A drone's 11.2 kg battery is lowered by hand between two frame beams after every flight, and one of these parts on each beam steers it onto its socket and carries it. Measured from the beam's flat inner face, the battery's end face is 11 mm away and has an upright groove: 48 mm wide at that face, 28 mm wide from 27 mm on, with its floor at 43 mm. The battery's front is 41 mm ahead of the groove's middle. The groove is closed at its top, and that end rests on the part with 55 N, five times as much in a hard landing. The place is wet and dusty; 4000 a year.

The groove gives the shape of a rib: it stands 41 mm off the beam, 2 mm short of the groove's floor. It is 27 mm wide at 27 mm from the beam and 25 at the tip, which leaves at least 0.5 mm on each side. Toward the beam it widens to 57 mm, following the groove's flare, and this makes a stiff foot.

I mould it in PA6-GF30, which wears well under a battery that slides over it many times a day. The rib is hollow from the back with 2.5 mm walls, so it doesn't sink, but its upper end is closed: that is the ledge on which the battery rests. The tip's two upright edges are rounded by 3 mm. The rib's ends are bevelled at 45° toward flanks and tip, by about 6 mm, with the hollow following at 2.5 mm. With square ends the groove would have to be held within 0.5 mm of its place before it goes over the rib, which is too fine for 11.2 kg in the hands; the bevels take it in from 6 mm to either side. A round would be almost level where it meets the ledge, and the battery could sit there instead of sliding in. Both ends have bevels, because the part is turned over for the other beam. The ledge stays over 14 mm wide.

Rib and a lower second nose, 24 mm high and just ahead of the battery, stand on one plate of 138 x 40 x 3 mm. The nose has the same bevels: the battery's front passes it with less than 4 mm to spare, and would land on a square end when it comes down 6 mm too far forward. Three M4 screws hold it to the beam. Plate and screw heads stay within the 11 mm beside the battery. Everything draws in one direction, so the mould needs no slides.

CAD program (build123d, mm):

```python
"""Battery guide. The rib that guides the battery down onto the socket, and the nose just ahead of the battery. The battery's groove ends on the rib's top, which carries it.
z = 0 is the beam's inner face, and z runs toward the battery; x runs forward, with the groove's middle at x = -194.5; y is upright, and either end can be the upper one."""

import math
from collections import namedtuple
from build123d import *

DRAFT = 1
WALL = 2.5                       # moulded walls
GUIDE_Y = (-238, -100)
GUIDE_H = 40
GUIDE_BEVEL = 7                  # lead-in at 45 degrees, from the plate's ends; rib and nose end a little short of these, which leaves about 6
GUIDE_SCREWS = (-231, -160, -107)
GUIDE_NOSES = [[(-224, 0), (-208, 27), (-207, 41, 3), (-182, 41, 3), (-181, 27), (-167, 0)], [(-153, 0), (-146, 24, 3), (-135, 24, 3), (-114, 0)]]
PITCH = {3: 0.5, 4: 0.7, 6: 1}
CLEAR = {3: 3.4, 4: 4.5, 6: 6.6}
sin, cos, tan = (lambda a, f=f: f(math.radians(a)) for f in (math.sin, math.cos, math.tan))
HERE = Location()
ALONG_Y = Location(Plane.XZ)


def point(place, *xyz):
    return (place * Pos(*xyz)).position


def way(place, *xyz):
    return (point(place, *xyz) - place.position).normalized()


def rect(w, h, r=0, x=0, y=0):
    return [(x + i * w / 2, y + j * h / 2, r) for i, j in ((1, 1), (-1, 1), (-1, -1), (1, -1))]


def span(x0, x1, y0, y1, r=0):
    return rect(abs(x1 - x0), abs(y1 - y0), r, (x0 + x1) / 2, (y0 + y1) / 2)


def outline(corners, inset=0):
    """The sketch of an outline, moved in by inset."""
    spots = [Vector(c[0], c[1]) for c in corners]
    hand = math.copysign(1, sum(p.cross(q).Z for p, q in zip(spots, spots[1:] + spots[:1])))
    runs = []
    for corner, before, p, after in zip(corners, spots[-1:] + spots[:-1], spots, spots[1:] + spots[:1]):
        a, b = (p - before).normalized(), (after - p).normalized()
        p += Vector(-a.Y - b.Y, a.X + b.X) * (hand * inset / (1 + a.dot(b)))
        if len(corner) < 3 or not corner[2]:
            runs.append([p])
            continue
        r, half = max(corner[2] - math.copysign(1, a.cross(b).Z * hand) * inset, 0.3), a.get_angle(b) / 2
        runs.append([p - a * r * tan(half), p + (b - a).normalized() * r * (1 / cos(half) - 1), p + b * r * tan(half)])
    edges = []
    for run, following in zip(runs, runs[1:] + runs[:1]):
        edges += [Edge.make_three_point_arc(*run)] if len(run) == 3 else []
        edges += [Edge.make_line(run[-1], following[0])] if (following[0] - run[-1]).length > 1e-6 else []
    return Face(Wire(edges))


def pad(corners, z0, z1, draft=DRAFT, at=HERE, inset=0, lean=0, mode=Mode.ADD):
    """An outline at z0, raised or sunk to z1; it narrows by the draft, and may lean toward y."""
    foot = at * Pos(0, 0, z0) * outline(corners, inset)
    if not draft and not lean:
        return extrude(foot, z1 - z0, dir=way(at, 0, 0, 1), mode=mode)
    return loft([foot, at * Pos(0, (z1 - z0) * tan(lean), z1) * outline(corners, inset + abs(z1 - z0) * tan(draft))], ruled=True, mode=mode)


def turned(profile, at=HERE, mode=Mode.ADD):
    """A profile of (radius, z) revolved about z."""
    return revolve(at * ALONG_Y * outline(profile), Axis(at.position, way(at, 0, 0, 1)), mode=mode)


CUT, KEEP, ASIDE = Mode.SUBTRACT, Mode.INTERSECT, Mode.PRIVATE
Drilling = namedtuple("Drilling", "at along d depth thread reamed sink", defaults=[0])


def drilled(place, d, depth, reamed=False):
    """A hole that starts at place and runs down its -z."""
    return Drilling(place.position, way(place, 0, 0, -1), d, depth, 0, reamed)


def drill(holes):
    tools = []
    for hole in holes:
        r, core = hole.d / 2, (hole.d - (PITCH[hole.d] if hole.thread else 0)) / 2
        step = [(r, hole.thread), (core, hole.thread)] if 0 < hole.thread < hole.depth else []
        core = core if step else r
        mouth = [(hole.sink / 2, -1), (hole.sink / 2, 0), (r, hole.sink / 2 - r)] if hole.sink else [(r, -1)]
        profile = [(0, -1), *mouth, *step, (core, hole.depth), (0, hole.depth + core * tan(31))]
        tools.append(turned(profile, Location(Plane(hole.at, z_dir=hole.along)), ASIDE))
    add(tools, mode=CUT)


def guide_holes():
    return [drilled(Pos(y, 0, 3), CLEAR[4], 3) for y in GUIDE_SCREWS]


def guide_nose(nose, wall):
    """A nose as a solid, or the hollow in it; both ends are bevelled toward flanks and tip, to lead the battery in."""
    corners, straight = [(nose[0][0], -20), *nose, (nose[-1][0], -20)], GUIDE_H / 2 - GUIDE_BEVEL - wall * tan(22.5)       # so the bevels' walls are as thick as the others
    with BuildPart() as body:
        pad(corners, -straight, straight, 0, ALONG_Y, inset=wall)
        for s in (1, -1):
            pad(corners, s * straight, s * (GUIDE_H / 2 - wall), 45, ALONG_Y, inset=wall)
        pad(span(*GUIDE_Y, -GUIDE_H / 2, GUIDE_H / 2), 0, 50, 1.5, inset=wall + 0.5, mode=KEEP)
    return body.part


moulded = False

with BuildPart() as guide:
    pad(span(*GUIDE_Y, -GUIDE_H / 2, GUIDE_H / 2, 3), 0, 3)
    add([guide_nose(nose, 0) for nose in GUIDE_NOSES])
    add([guide_nose(nose, WALL) for nose in GUIDE_NOSES], mode=CUT)
    if not moulded:
        drill(guide_holes())

result = guide.part
```
